Four of these stand on the 4 mm stainless base plate of a bench machine and carry its drive plate, 10 thick, on which spindle, pivots and bowl are built. The drive plate's underside lies 127 above the base's top; both plates have a 6.6 hole for an M6 screw on each post's axis, 194 to either side of the centre and 170 to front and rear, and a bracket stands 12.5 from one of these axes. Count on a quarter of the machine's 31 kg for each post, a spindle turning at 4,000 rpm above, a foot that a leak of water, peroxide or dilute ammonia may wet, and 160 posts a year.

Strength decides nothing here. A quarter of 31 kg is 76 N, and on an end face of 249 mm² that makes 0.3 MPa. What counts is that the drive plate lies level and doesn't sway.

The post is bright 6061 bar of 20 mm, used at its full diameter: only the ends are faced, to 127, and tapped. Four equal lengths keep the plate level. In bending, 20 is 16 times as stiff as 10 would be, and it still leaves 2.5 to the bracket.

Each end has an M6 thread 15 deep, so one screw from below and one from above hold the post, and nothing sticks out at its side. The edges are chamfered 0.5, so that no burr lifts an end off its plate. Anodising protects it where water could stand. Dilute ammonia eats into the film, and the foot stands inside the machine's closed cabinet, where nobody sees a leak or can wipe it off in time. There the post as drawn falls short: it must be cut from bare 304 stainless bar instead, to the same measures. That bears all three liquids and adds 0.2 kg a post; its screws then go in with anti-seize paste, as stainless threads gall.

The model, in CadQuery:

```python
"""Frame post."""

import cadquery as cq

CABINET_Z = 43  # top of the base plate, above the bench
POST_D = 20
POST_THREAD = 15
PLATE_T = 10
PLATE_TOP = 180
PLATE_Z = PLATE_TOP - PLATE_T
METRIC = {2: (0.4, 2.4, 3.8, 1.5, 4, 1.6), 3: (0.5, 3.4, 5.5, 2.5, 5.5, 2.4), 4: (0.7, 4.5, 7, 3, 7, 3.2), 5: (0.8, 5.5, 8.5, 4, 8, 4.7),
          6: (1, 6.6, 10, 5, 10, 5.2), 8: (1.25, 9, 13, 6, 13, 6.8)}


def tap(body, m, depth, end):
    """A blind thread, with its core hole three pitches deeper."""
    pitch = METRIC[m][0]
    body = body.faces(end).workplane(origin=(0, 0, 0)).hole(m, depth)
    return body.faces(end).workplane(origin=(0, 0, 0)).hole(m - pitch, depth + 3 * pitch)


length = PLATE_Z - CABINET_Z
post = cq.Workplane("XY").circle(POST_D / 2).extrude(length)
post = post.edges("%CIRCLE").chamfer(0.5)
post = tap(post, 6, POST_THREAD, "<Z")
post = tap(post, 6, POST_THREAD, ">Z")

result = post
```
